A stepper with a brake stands out behind a robot's vertical unit, and needs a hood that also carries the moving end of the cable chain. Take the unit's middle, its rear edge and the underside of its top cap as datums. The unit is 84 mm wide. The motor, 60 mm square, is centred 8.5 right and 33 down and ends 40 behind; its round brake, 56 across, ends 69 behind. The top cap reaches 73 behind, and is drilled to suit the hood. The chain's bracket takes two M3 screws in the hood's rear face, 25 and 35 left of the middle and 24 down, and pulls with about 10 N. Cables come in through the cap. Room air only; 300 hoods a year.

Three walls of one height with local thick spots suit a profile: the section does all the shaping, and each hood is a 78 mm slice that only needs tapping. I use 6063.

The U is 84 mm wide and 73 deep, flush with unit and cap, with 2.5 mm walls. The motor sits off the middle, so the right wall passes it by 1 mm and all spare room is on the left. That is where the screws go. A boss fills the front left corner, and the rear wall is 8 mm thick from the left edge to 20.5 mm left of the middle, 1 mm short of the brake. Behind the brake 1.5 mm stays free.

Three M3 threads in the top end hold the hood under the cap. The chain bracket's two M3 threads run through the full 8 mm; in a 2.5 mm wall they would have five turns. Shallow grooves run down both sides. The bottom stays open.

CAD program (CadQuery, mm):

```python
"""Motor hood."""

import math
import cadquery as cq

PITCH = {3: 0.5, 4: 0.7, 5: 0.8, 6: 1}
BEAM_Z = 441
BEAM_H = 92
BEAM_TOP = BEAM_Z + BEAM_H / 2
HEAD_X = 132
Z_W = 84
Z_BACK = 415
Z_TOP = 575
GROOVE_W = 2
GROOVE_DEEP = 0.7
HOOD_REAR, HOOD_H, HOOD_WALL, HOOD_BOSS, HOOD_GROOVES = 488, 78, 2.5, 7, (424, 479)
HOOD_BLOCK = -20.5  # end of the thick part of the rear wall, beside the brake
HOOD_SCREWS = [(-38, Z_BACK + 4), (-38, HOOD_REAR - 4), (HOOD_BLOCK - 4, HOOD_REAR - 4)]
LINK = 25
LINK_H = 18
LINK_BEND = 36
LINKS, LOWER_LINKS, CHAIN_LIFT = 20, 9, 1.2
CHAIN_Z = BEAM_TOP + CHAIN_LIFT + LINK_H / 2
BRACKET_SCREWS = (97, 107)
BRACKET_SCREW_DOWN = 17


def prism(points, height, r=0.0):
    """A prism through points (x, y) or (x, y, radius); r rounds the corners that name no radius."""
    body = cq.Workplane("XY").polyline([p[:2] for p in points]).close().extrude(height)
    for radius in sorted({p[2] if len(p) > 2 else r for p in points} - {0}):
        corners = [p[:2] for p in points if (p[2] if len(p) > 2 else r) == radius]
        body = (
            body.edges("|Z")
            .filter(lambda e: any(math.dist(e.Center().toTuple()[:2], c) < 1e-4 for c in corners))
            .fillet(radius)
        )
    return body


def grooves(line, places, way):
    """The corners of shallow grooves in the wall x = line, in the order of places; way points into the metal."""
    step = math.copysign(GROOVE_W / 2, places[-1] - places[0])
    return [p for at in places for p in ((line, at - step, 0), (line + way * GROOVE_DEEP, at - step / 2, 0), (line + way * GROOVE_DEEP, at + step / 2, 0), (line, at + step, 0))]


def motor_hood_section():
    """A U with its screw bosses on the left; motor and brake fill the right."""
    half, deep, boss = Z_W / 2, HOOD_REAR - Z_BACK, HOOD_BOSS + 1
    inner, lines = half - HOOD_WALL, [y - Z_BACK for y in HOOD_GROOVES]
    return [(half, 0), *grooves(half, lines, -1), (half, deep, 1), (-half, deep, 1), *grooves(-half, lines[::-1], 1), (-half, 0), (boss - half, 0), (boss - half, boss, 2), (-inner, boss),
            (-inner, deep - boss), (HOOD_BLOCK, deep - boss, 2), (HOOD_BLOCK, deep - HOOD_WALL), (inner, deep - HOOD_WALL), (inner, 0)]


def chain_headings(travel=0):
    """How far each link has turned out of the lower run when X has moved by travel; the bend rolls at half that speed."""
    def turned_by(s):  # the integral of the heading over s links of the bend
        span = 180 / LINK_BEND
        return LINK_BEND * (min(max(s, 0), span) ** 2 / 2 + span * max(s - span, 0))
    start = LOWER_LINKS - travel / (2 * LINK)
    return [turned_by(k + 1 - start) - turned_by(k - start) for k in range(LINKS)]


CHAIN_END_Z = CHAIN_Z + sum(LINK * math.sin(math.radians(heading)) for heading in chain_headings())
SHELF_Z = CHAIN_END_Z - LINK_H / 2 - CHAIN_LIFT

# ISO metric threads; a blind one is drilled three pitches deeper
screws = [(x, y - Z_BACK) for x, y in HOOD_SCREWS]
hood = (
    prism(motor_hood_section(), -HOOD_H, 0.5)
    .copyWorkplane(cq.Workplane("XY"))
    .pushPoints(screws)
    .hole(3, 7.5)
    .pushPoints(screws)
    .hole(3 - PITCH[3], 7.5 + 3 * PITCH[3])
)

bracket_holes = (
    cq.Workplane("XZ", origin=(0, HOOD_REAR - Z_BACK, 0))
    .pushPoints([(x - HEAD_X, SHELF_Z - BRACKET_SCREW_DOWN - Z_TOP) for x in BRACKET_SCREWS])
    .circle(3 / 2)
    .extrude(HOOD_BOSS + 1)
)

result = hood.cut(bracket_holes)
```
